This wheel carries the rear of a 330 g walking toy and doubles as a building piece. Take the axle as centre and the inner face as zero.

- Tyre: a rubber ring with a round cord of 3.6 mm, 58.4 mm inside when free. It must stay on without glue.
- Axle: a 6.8 mm shank whose barbs catch in a counterbore at the outer face, 6 mm out.
- A hub disc lies against the inner face. Two push rivets, 12 mm either side of the axle, carry the drive between them.
- Load: at worst 3.2 N on one wheel, and 0.105 N m when the hub is held and the tyre grips.
- Building holes: 12 mm grid, 7 mm, counterbored 9.2 × 2 mm on both faces, with 4 mm holes midway between.
- Indoor floors; 40,000 wheels a year.

The tyre sets the size. A round groove with its bottom at 59.4 mm stretches the ring by 1.7%, which holds it without glue. The disc is 62 mm across, so its edges stand on both sides of the cord while the rubber still touches the floor first.

It is one 6 mm layer thick, so the axle's barbs and the rivets catch where they should. Each drive rivet sees 105 / 24 = 4.4 N, little for ABS.

Thirteen rivet holes fit: a 3 × 3 grid, and four more at 24 mm from the axle. Sixteen 4 mm holes stand between them. Eight pockets, 5 mm wide and 3 mm deep, core out thick spots in the back near the rim and leave the outer face whole. I injection mould it; the rim groove needs slides that open outward.

The model, in CadQuery:

```python
"""Wheel. Its outer face is +z; z = 0 is the middle of its thickness, so the inner face lies at z = -3."""

import cadquery as cq

PITCH = 12
THICK = 6  # one layer
HOLE = 7
CBORE, CBORE_DEEP = 9.2, 2
SMALL = 4  # the holes between the rivet holes
LEAD_IN, SMALL_LEAD_IN = 0.2, 0.4
ROUND = 0.4  # outside edges
DIMPLE, DIMPLE_DEEP = 1.8, 0.4  # the two round dimples in the outer face
WHEEL_DIMPLE = (12, 21.5)
WHEEL, TYRE_CORD, TYRE_R = 62, 3.6, 31
GROOVE_R = TYRE_R + 0.5  # the groove stretches the tyre; TYRE_R runs to the middle of its cord when free
WHEEL_CORE, WHEEL_CORE_R, WHEEL_CORE_ANGLE = 5, 24.6, 25  # pockets in the back


def turned(points):
    """A solid of revolution about z from its (r, z) half profile."""
    return cq.Workplane("XZ").polyline(points).close().revolve(360, (0, 0), (0, 1))


def socket():
    """A rivet hole about z through a layer that is centred on the origin, counterbored on both faces."""
    face, floor = THICK / 2, THICK / 2 - CBORE_DEEP
    mouth = CBORE / 2
    half = [(HOLE / 2, floor), (mouth, floor), (mouth, face - LEAD_IN), (mouth + 2 * LEAD_IN, face + LEAD_IN), (0, face + LEAD_IN)]
    return turned([(r, -z) for r, z in half[::-1]] + half)


def wall_hole(diameter, deep, lead_in):
    """A hole down from z = 0 with a lead-in."""
    r = diameter / 2
    return turned([(0, -deep), (r, -deep), (r, -lead_in), (r + 2 * lead_in, lead_in), (0, lead_in)])


def small_hole():
    """The small hole through a layer that is centred on the origin."""
    half = [(SMALL / 2, THICK / 2 - SMALL_LEAD_IN), (SMALL / 2 + 2 * SMALL_LEAD_IN, THICK / 2 + SMALL_LEAD_IN), (0, THICK / 2 + SMALL_LEAD_IN)]
    return turned([(r, -z) for r, z in half[::-1]] + half)


def dimple():
    """A shallow round dimple down from z = 0."""
    radius = (DIMPLE**2 / 4 + DIMPLE_DEEP**2) / (2 * DIMPLE_DEEP)
    return cq.Workplane("XY").sphere(radius).translate((0, 0, radius - DIMPLE_DEEP))


def grooved_disc(diameter, groove_r, cord):
    """A disc one layer thick, with a round groove for a tyre or a band."""
    groove = cq.Workplane("XZ").moveTo(groove_r, 0).circle(cord / 2).revolve(360, (0, 0), (0, 1))
    return (
        cq.Workplane("XY")
        .circle(diameter / 2)
        .extrude(THICK / 2, both=True)
        .edges("%CIRCLE and (>Z or <Z)")
        .fillet(ROUND - 0.1)
        .cut(groove)
    )


def at_points(points, tool):
    """Copies of a tool at the points of a workplane."""
    return points.eachpoint(lambda loc: tool.val().moved(loc))


plane = cq.Workplane("XY")
wheel = (
    grooved_disc(WHEEL, GROOVE_R, TYRE_CORD)
    .cut(at_points(plane.rarray(PITCH, PITCH, 3, 3), socket()))
    .cut(at_points(plane.polarArray(2 * PITCH, 0, 360, 4), socket()))
    .cut(at_points(plane.rarray(PITCH, PITCH, 4, 4), small_hole()))
)

pocket = wall_hole(WHEEL_CORE, THICK / 2, LEAD_IN).rotate((0, 0, 0), (1, 0, 0), 180).translate((0, 0, -THICK / 2))
for start in (-WHEEL_CORE_ANGLE, WHEEL_CORE_ANGLE):
    wheel = wheel.cut(at_points(plane.polarArray(WHEEL_CORE_R, start, 360, 4), pocket))

for side in (-1, 1):
    wheel = wheel.cut(dimple().translate((side * WHEEL_DIMPLE[0], side * WHEEL_DIMPLE[1], THICK / 2)))

result = wheel
```
